Fifty times a year we need the cover for a tilting camera head, closing its top, bottom and outer side against dew and fingers. From the tilt axis in the hub's face (x forward along the lens, y up, z outward, mm), it stands on a tray's rim at z 16, from y −83 to 90, between a rear panel at x −127 and a front panel at x 27, which steps back to x −41.5 above y 28, the step's corners rounded inside to 27 mm at the front and 16 mm at the back. Two posts for M5 screws end at z 56, at (−101.5, 75) and (−48.5, −74). Inside, a lens controller 65 across lies about y 49, z 54; its release lever, at x −47 to −38, reaches radius 37 at 31° from the top toward the outside and must be reached by a finger. An antenna 9.2 across leaves upward at x −116, z 36.

The shell follows what it covers. Its crown is rounded to 41 mm about the lens's axis. With a 3 mm wall that leaves 38 mm inside, 1 mm more than the release lever's reach. A 17 mm wide notch in the front edge lets a finger reach the lever.

It is printed in PETG, standing on its rear edge, so that the nozzle draws the rounded outside as a smooth line. The ends stop 0.3 mm short of both panels.

Two M5 screws hold it, each at the bottom of a 14.5 mm tube that comes down to its post. The tubes grow from the wall on ramps, and their holes have a blunt point upward, so neither needs support. Each screw clamps 6 mm of plastic. A 10 mm hole in the top passes the antenna, which is screwed on afterwards.

CAD program (CadQuery, mm):

```python
"""Head shell."""

import math
import cadquery as cq

CENTRE = (0, 0)


def polar(radius, angle, about=CENTRE):
    return about[0] + radius * math.cos(math.radians(angle)), about[1] + radius * math.sin(math.radians(angle))


PLAY = 0.3  # between printed pieces that slip together
M5_CLEAR, M5_POCKET = 5.5, 10.5  # thread-forming screws for plastic
TUBE_D = 14.5
HEAD_REAR, HEAD_FRONT, HEAD_BOTTOM, HEAD_SHOULDER, HEAD_THROAT, FLANGE_X = -130, 30, -83, 31, -38.5, -37
LENS_Y, LENS_Z, HEAD_CROWN = 49, 54, 41  # the crown is rounded about the optical axis
HEAD_TOP, HEAD_W = LENS_Y + HEAD_CROWN, LENS_Z + HEAD_CROWN
HEAD_CHIN, SHOULDER_R, THROAT_R, HEAD_WALL = 14, 30, 13, 3
TRAY_H = 16
SHELL_SCREWS, SHELL_POST, SHELL_GRIP = [(-101.5, 75), (-48.5, -74)], 56, 6
RELEASE_TURN, NOTCH_W, NOTCH_L = 31, 17, 16
ADAPTER_FLANGE = 65
ANTENNA_X = -116
ANTENNA_Z = 36


def outline(discs, z=0):
    """A closed outline drawn tight round discs (x, y, r), listed anticlockwise."""
    leaves = []
    for (x1, y1, r1), (x2, y2, r2) in zip(discs, discs[1:] + discs[:1]):
        lean = math.asin((r1 - r2) / math.hypot(x2 - x1, y2 - y1))
        leaves.append(math.degrees(math.atan2(y2 - y1, x2 - x1) + lean) - 90)
    arcs = []
    for (x, y, r), arrive, leave in zip(discs, leaves[-1:] + leaves, leaves):
        wrap = (leave - arrive) % 360
        arcs.append([polar(r, arrive + part * wrap, (x, y)) for part in (0, 0.5, 1)])
    path = cq.Workplane("XY", origin=(0, 0, z)).moveTo(*arcs[-1][2])
    for start, middle, end in arcs:
        path = path.lineTo(*start).threePointArc(middle, end)
    return path.close()


def teardrop(plane, d, length):
    """A lying hole along the plane's normal, with a blunt point toward its x, so that it prints without support."""
    r, crown = d / 2, d / 2 + 0.4
    return (
        cq.Workplane(plane)
        .moveTo(*polar(r, 45))
        .threePointArc((-r, 0), polar(r, -45))
        .lineTo(crown, crown - r * math.sqrt(2))
        .lineTo(crown, r * math.sqrt(2) - crown)
        .close()
        .extrude(length)
    )


def head_side(inset):
    """The head seen from the side, drawn in at the rear and along the stepped front."""
    rear, front, flange, shoulder = HEAD_REAR + inset, HEAD_FRONT - inset, HEAD_THROAT - inset, HEAD_SHOULDER - inset
    return (
        cq.Workplane("XY")
        .polyline([(rear, HEAD_BOTTOM - 1), (front, HEAD_BOTTOM - 1), (front, shoulder), (flange, shoulder), (flange, HEAD_TOP + 1), (rear, HEAD_TOP + 1)])
        .close()
        .extrude(HEAD_W + 1, both=True)
        .edges(cq.selectors.NearestToPointSelector((front, shoulder, 0)))
        .fillet(SHOULDER_R - inset)
        .edges(cq.selectors.NearestToPointSelector((flange, shoulder, 0)))
        .fillet(THROAT_R + inset)
    )


def head_section(inset):
    """The head above the tray, seen along the lens, drawn in all round."""
    bottom, top, near = HEAD_BOTTOM + inset, HEAD_TOP - inset, HEAD_W - inset
    return (
        cq.Workplane("YZ")
        .polyline([(bottom, TRAY_H), (top, TRAY_H), (top, near), (bottom, near)])
        .close()
        .extrude(1 - HEAD_REAR, both=True)
        .edges(cq.selectors.NearestToPointSelector((0, top, near)))
        .fillet(HEAD_CROWN - inset)
        .edges(cq.selectors.NearestToPointSelector((0, bottom, near)))
        .fillet(HEAD_CHIN - inset)
    )


cavity = head_section(HEAD_WALL)
for x, y in SHELL_SCREWS:  # tubes for the two screws, on ramps from the wall
    wall = HEAD_TOP - 1.5 if y > 0 else HEAD_BOTTOM + 1.5
    tube = [(x, y, TUBE_D / 2), (x - abs(wall - y) - TUBE_D * 0.65, wall, 1), (x + TUBE_D / 2 - 1, wall, 1)]
    cavity = cavity.cut(outline(tube if y < 0 else tube[::-1], SHELL_POST).extrude(HEAD_W))

# notch over the lens release
notch = (
    cq.Workplane("XY", origin=(FLANGE_X, ADAPTER_FLANGE / 2 - 3, 0))
    .polyline([(0, 0), (0, 14), (-NOTCH_L - 6, 14), (8 - NOTCH_L, 0)])
    .close()
    .extrude(NOTCH_W / 2, both=True)
    .rotate((0, 0, 0), (1, 0, 0), RELEASE_TURN)
    .translate((0, LENS_Y, LENS_Z))
)

shell = head_section(0).cut(cavity).intersect(head_side(HEAD_WALL + PLAY)).cut(notch)
for x, y in SHELL_SCREWS:
    shell = shell.cut(teardrop(cq.Plane((x, y, SHELL_POST + SHELL_GRIP), (1, 0, 0), (0, 0, 1)), M5_POCKET, HEAD_W))
    shell = shell.cut(teardrop(cq.Plane((x, y, SHELL_POST), (1, 0, 0), (0, 0, 1)), M5_CLEAR, SHELL_GRIP))
shell = shell.cut(teardrop(cq.Plane((ANTENNA_X, HEAD_TOP - HEAD_WALL, ANTENNA_Z), (1, 0, 0), (0, 1, 0)), 10, HEAD_WALL))

result = shell
```
